A child's walking trainer has a front beam, an upright mast and a rear chassis, and a pair of these parts, one on each side of the 30 mm thick beam and mast, makes them one frame. From the lower M8 mast screw, the other mast screw is 105 mm up; two M8 beam screws are 45 mm ahead, at 42 and 140 mm up; two M6 chassis screws are 220 mm behind, at 135 and 105 mm down; and the chassis plate's face stands 240 mm behind. A 6 mm pin, 40 mm long and centred across the pair, 202 mm behind and 25 mm up must sit tight and takes an actuator's 1,000 N, the beam brings 361 N m into the joint, both loads are shared by the pair, hands reach the edges, and the yearly need is ten.

All the joints lie in one plane, so I use a flat 6 mm plate of 6061-T6, cut by laser and anodised.

The beam's moment is the main load. Its screws are 98 mm apart, so 361 / 0.098 = 3.7 kN, or 1.84 kN for each plate. On an 8 mm screw in 6 mm plate that is 38 MPa of bearing pressure. The pin ends 1 mm inside each plate's outer face, so the actuator's half load bears on 5 mm of it and gives 500 / (6 × 5) = 17 MPa.

The plate is deep at the mast and narrows towards the chassis screws, with a raised ear round the pin. Clearance holes are 9 and 6.6 mm. The pin hole is 5.99 mm, so a 6 mm dowel presses in. A laser can't hold that size, so it cuts this hole at 5.5 mm, and after anodising the hole is drilled to 5.8 mm and reamed. The rear edge stops 0.5 mm short of the chassis plate, so that the screws set the position and not the edge. The outline's edges are broken on the router for the hands that reach them.

The model, in FreeCAD:

```python
"""Spine plate. x runs to the rear and y up; the lower mast screw is at (260, 230)."""

import math

import FreeCAD as App
import Part
from FreeCAD import Vector

CLEAR = {3: 3.4, 4: 4.5, 5: 5.5, 6: 6.6, 8: 9}
TIGHT = -0.01
STRUT_FOOT = (462, 255)
BEAM_BOLTS = [(215, 370), (215, 272)]
MAST_BOLTS = [(260, 335), (260, 230)]
SPINE_T = 6
CROSS_Y = (500, 778)
CROSS_Z = 72
SPINE_BOLTS = [(480, 95), (480, 125)]


def holes(spots, d, depth):
    """Plain holes; at a screw's size they are threads right through."""
    return [Part.makeCylinder(d / 2, depth, Vector(x, y, 0)) for x, y in spots]


def outline(*corners):
    """A closed face through (x, y, corner radius)."""
    points = [Vector(x, y, 0) for x, y, radius in corners]
    arcs = []
    for i, (x, y, radius) in enumerate(corners):
        corner = points[i]
        to_last = (points[i - 1] - corner).normalize()
        to_next = (points[(i + 1) % len(points)] - corner).normalize()
        half = to_last.getAngle(to_next) / 2
        inward = (to_last + to_next).normalize()
        setback = radius / math.tan(half)
        start = corner + to_last * setback
        middle = corner + inward * (radius / math.sin(half) - radius)
        end = corner + to_next * setback
        arcs.append((start, middle, end))

    edges = []
    for arc, following in zip(arcs, arcs[1:] + arcs[:1]):
        edges.append(Part.Arc(*arc).toShape())
        edges.append(Part.LineSegment(arc[2], following[0]).toShape())
    return Part.Face(Part.Wire(edges))


def make_spine_plate():
    y, z = STRUT_FOOT
    plate = outline((197, 392, 3), (197, 250, 5), (238, 205, 20), (450, CROSS_Z + 3, 20), (CROSS_Y[0] - 0.5, CROSS_Z + 3, 2), (CROSS_Y[0] - 0.5, 160, 20), (y + 14, z + 16, 14), (y - 14, z + 16, 14),
                    (y - 36, 215, 14), (290, 392, 20)).extrude(Vector(0, 0, SPINE_T))
    cutters = holes(BEAM_BOLTS + MAST_BOLTS, CLEAR[8], SPINE_T)
    cutters += holes(SPINE_BOLTS, CLEAR[6], SPINE_T)
    cutters += holes([(y, z)], 6 + TIGHT, SPINE_T)
    return plate.cut(cutters)


result = make_spine_plate()
Part.show(result)
```
